Each side of a laboratory cabinet needs a wall that also carries roof, doors and a light gantry. For the right side, x runs outward from the cabinet's middle, y to the rear, and z from the wall's mid-height.

- It stands on a deck at z = -197, held by M4 screws from below at x = 449, y = -235, -10 and 215.
- Two gantry beams lie on top at z = 197, with M4 screws at x = 449, y = -272 and 215. They bring up to about 70 N.
- The roof has studs (head 6, neck 3.6) at x = 449, y = -190, 60 and 275. It drops on 7 mm further forward and slides back.
- A rear panel closes at y = 298.5, with M4 screws at x = 449, z = 0 and ±160.
- Door hinges are screwed on a face at y = -287, at x = 425, z = ±105 and ±135, through a 20 × 20 post behind the wall's front.
- The cabinet holds 230 V, so the wall is earthed: a lead ends on an M4 stud on its inner face, at y = 265, z = 0.
- The outer face may not pass x = 465.
- 120 a year, left and right together.

All the joints lie along the edges, so the wall becomes a shallow tray: 1.52 mm DC01, laser-cut, with a flange bent in on each of its four sides. The flanges carry the screws and stiffen the sheet. Three are 25 mm wide. The front one is 48 mm, because the hinge screws lie 37 mm in from the outer face.

Deck and beams need different holes, but I cut both sets, and the roof's keyholes, in the top and bottom flange alike. The hinge and rear holes are symmetrical about mid-height anyway. Turned over, the same piece then fits the other side, and 120 a year are one part number.

M4 press nuts take the screws of deck, beams and rear panel. All eight nut holes in the top and bottom flange get one, though each side uses only five; otherwise the nuts would make a left and a right piece. The keyholes have a 6.8 mm entry and a 4.1 mm slot, so the roof's studs drop in and slide back without tools. Powder coating protects the steel. The earth stud is pressed in from outside before that, and masked with the sheet round it, so that the lug meets bare metal.

The model, in FreeCAD:

```python
"""Side panel. A shallow tray, the same top and bottom, so that it serves both sides; the hinges lie on its front flange."""

import math
import FreeCAD as App
import Part
from FreeCAD import Vector

UP, RIGHT, LEFT, AFT, FORE = Vector(0, 0, 1), Vector(1, 0, 0), Vector(-1, 0, 0), Vector(0, 1, 0), Vector(0, -1, 0)
SIDES = (-1, 1)
HALF_DEPTH = 300
DECK_Z, BAND_Z = 118, 512  # top of the plinth, foot of the top band
SHEET = 1.52
BEND_R = 2
BACK = HALF_DEPTH - SHEET
SIDE_X, SIDE_FRONT, POST_W, RIM_W, SEAM_X = 462, -287, 48, 25, 449  # side panels and the line of their screws
HOOD_SLIDE = 7
KEY_HEAD = 6
KEY_NECK = 3.6
BULKHEAD_Y = 230
HINGE_X = 461
HINGE_PITCH = 240
JAMB, HINGE_HOLE = 20, 36  # the door posts
JAMB_Y = SIDE_FRONT + SHEET + JAMB / 2
REAR_BEAM_Y = (200, BULKHEAD_Y)
X_RAIL_Y = (-272, 213)
CLEARANCE = {2.9: 3.4, 3: 3.4, 3.5: 4.5, 4: 4.5, 4.2: 4.8, 5: 5.5, 8: 9}
PRESS_NUT_HOLE = 5.4
STUD_HOLE = 4


def drill(shape, points, way, d, depth):
    return shape.cut([Part.makeCylinder(d / 2, depth, p, way) for p in points])


def slots(shape, points, length, width, depth):
    """Slots along y, cut upward from the points at their centres."""
    r, h = width / 2, (length - width) / 2
    tools = []
    for p in points:
        a, b = p + Vector(r, -h, 0), p + Vector(r, h, 0)
        c, d = p + Vector(-r, h, 0), p + Vector(-r, -h, 0)
        outline = Part.Wire([
            Part.LineSegment(a, b).toShape(),
            Part.Arc(b, p + Vector(0, h + r, 0), c).toShape(),
            Part.LineSegment(c, d).toShape(),
            Part.Arc(d, p + Vector(0, -h - r, 0), a).toShape(),
        ])
        tools.append(Part.Face(outline).extrude(UP * depth))
    return shape.cut(tools)


def flange(start, end, out, up, reach, t, r=BEND_R):
    """An edge flange. start to end is the flat's edge, on the face that ends up inside the bend; the sheet runs on along
    out, turns toward up, and stands reach beyond that face."""
    def at(u, v):
        return start + out * u + up * v

    def mid(radius):
        return at(radius * math.sqrt(0.5), r - radius * math.sqrt(0.5))

    section = Part.Wire([
        Part.Arc(at(0, 0), mid(r), at(r, r)).toShape(),
        Part.LineSegment(at(r, r), at(r, reach)).toShape(),
        Part.LineSegment(at(r, reach), at(r + t, reach)).toShape(),
        Part.LineSegment(at(r + t, reach), at(r + t, r)).toShape(),
        Part.Arc(at(r + t, r), mid(r + t), at(0, -t)).toShape(),
        Part.LineSegment(at(0, -t), at(0, 0)).toShape(),
    ])
    return Part.Face(section).extrude(end - start)


BEAM_SEAM_Y, HOOD_SEAM_Y = (X_RAIL_Y[0], sum(REAR_BEAM_Y) / 2), (-190, 60, 275)
SILL_SEAM_Y = (-235, -10, BEAM_SEAM_Y[1])

inner, bend = SIDE_X - SHEET, SHEET + BEND_R
height = BAND_Z - DECK_Z
y, z = (SIDE_FRONT + bend, BACK - bend), height / 2 - bend

panel = Part.makeBox(SHEET, y[1] - y[0], 2 * z, Vector(inner, y[0], -z))
flanges = [flange(Vector(inner, y[0] + 1, i * z), Vector(inner, y[1] - 1, i * z), UP * i, LEFT, RIM_W - SHEET, SHEET)
           for i in SIDES]
flanges.append(flange(Vector(inner, y[0], 1 - z), Vector(inner, y[0], z - 1), FORE, LEFT, POST_W - SHEET, SHEET))
flanges.append(flange(Vector(inner, y[1], 1 - z), Vector(inner, y[1], z - 1), AFT, LEFT, RIM_W - SHEET, SHEET))
panel = panel.multiFuse(flanges).removeSplitter()

# Seams, through the bottom and top flanges
panel = drill(panel, [Vector(SEAM_X, v, -z - bend) for v in (BEAM_SEAM_Y[0], *SILL_SEAM_Y)], UP, PRESS_NUT_HOLE, height)
panel = drill(panel, [Vector(SEAM_X, v - HOOD_SLIDE, -z - bend) for v in HOOD_SEAM_Y], UP, KEY_HEAD + 0.8, height)
panel = slots(panel, [Vector(SEAM_X, v - HOOD_SLIDE / 2, -z - bend) for v in HOOD_SEAM_Y],
              HOOD_SLIDE + KEY_NECK + 1, KEY_NECK + 0.5, height)

# Holes for M4 self-clinching nuts, in the rear flange
panel = drill(panel, [Vector(SEAM_X, HALF_DEPTH, k * 160) for k in (-1, 0, 1)], FORE, PRESS_NUT_HOLE, 8)

# Hinge screws, in the front flange
panel = drill(panel, [Vector(HINGE_X - HINGE_HOLE, JAMB_Y + 4.5, i * HINGE_PITCH / 2 + k * 15) for i in SIDES for k in SIDES],
              FORE, CLEARANCE[4], 20)

# Pressed earth stud
panel = drill(panel, [Vector(inner, 265, 0)], RIGHT, STUD_HOLE, SHEET)

result = panel
Part.show(result)
```
